Inside a prosthetic elbow, an aluminium 7075 lock carrier has two flat feet that lie against the inside of a glass-filled nylon housing. This part passes the lock's torque from a foot into the wall.

- The foot is 8 mm wide and has an M4 thread. A round recess up to 1.2 mm deep may be cut in it.
- The nylon wall on the foot is 4.4 to 4.8 mm thick. Its hole is reamed to suit.
- An M4 × 10 countersunk screw, 90° and 7.4 mm across, goes through the part. The top of its rim stands 4.64 mm above the foot.
- Side force, both ways: 342 N in use, 1030 N in a fall.
- The joint must stay tight although nylon creeps. It gets damp.
- 600 a year.

The nylon sets the diameter. A 7 mm body bears on it over 4 mm of height, so 342 N gives 12 MPa and a fall 37 MPa. It also just fits the 8 mm foot.

A spigot of 5.8 mm and 1.1 mm length stands in the foot's recess and carries the force across. Round the 4.1 mm bore it has 13 mm² of section: 26 MPa in shear, 79 MPa in a fall. The shoulder above it rests on the foot. The screw's head seats in a cone at the other end, so it clamps steel on aluminium and the nylon can creep without loosening it.

I turn it from cold-drawn 303, which cuts cleanly and stands damp. Spigot, shoulder and body are cut in one chucking, so that they share an axis. Both diameters are 0.02 mm under their holes.

CAD program (build123d, mm):

```python
"""Shear sleeve. Its shoulder is z = 0. The screw's head seats in its cone and clamps it on the foot, metal on metal, so the nylon's creep can't loosen it."""

import math
from build123d import *

DOME_R = 38
DOME_BLEND = 6
RIM_X = 58.5
RIM_R = 41.5
FOOT_Y = 34.5
SHEAR_SCREWS = [(12.5, 180), (8, 0)]
SHEAR_D, SHEAR_BORE, SHEAR_PLAY, SHEAR_EDGE = 7, 4.1, 0.02, 0.2  # a sleeve under a screw's head keys each foot through the wall, and takes the torque both ways
SHEAR_SPIGOT = 5.8
SHEAR_SPIGOT_L = 1.1
SUNK_HEAD = {2.5: (4.7, 0.6), 3: (5.6, 0.75), 4: (7.4, 1), 5: (9.2, 1.25)}  # GOST 17474
HEAD_LAND, LEAD_IN = 0.2, 0.3


def sin(degrees):
    return math.sin(math.radians(degrees))


def cos(degrees):
    return math.cos(math.radians(degrees))


def polar(radius, angle):
    return radius * cos(angle), radius * sin(angle)


ARC_START = polar(DOME_R, 90 + DOME_BLEND)
ARC_R = math.dist(ARC_START, (RIM_X, RIM_R)) ** 2 / (2 * ((RIM_X - ARC_START[0]) * sin(DOME_BLEND) - (RIM_R - ARC_START[1]) * cos(DOME_BLEND)))
ARC_CENTRE = polar(DOME_R - ARC_R, 90 + DOME_BLEND)


def housing_r(x):
    """Outer radius of the housing's cone."""
    return ARC_CENTRE[1] + math.sqrt(ARC_R**2 - (x - ARC_CENTRE[0]) ** 2)


SHEAR_HEAD = round(housing_r(SHEAR_SCREWS[1][0]) + HEAD_LAND - FOOT_Y, 2)  # from the foot to the rim of a sleeve's screw


def shear_section():
    bore, spigot, body = SHEAR_BORE / 2, (SHEAR_SPIGOT - SHEAR_PLAY) / 2, (SHEAR_D - SHEAR_PLAY) / 2
    apex, mouth = SHEAR_HEAD - HEAD_LAND - SUNK_HEAD[4][0] / 2, body - SHEAR_EDGE
    return [(bore, -SHEAR_SPIGOT_L), (spigot - LEAD_IN, -SHEAR_SPIGOT_L), (spigot, LEAD_IN - SHEAR_SPIGOT_L), (spigot, 0), (body, 0), (body, apex + mouth), (mouth, apex + mouth), (bore, apex + bore)]


outline = shear_section()

with BuildPart() as body:
    with BuildSketch(Plane.XZ):
        Polygon(*outline, align=None)
    revolve(axis=Axis.Z)

result = body.part
```
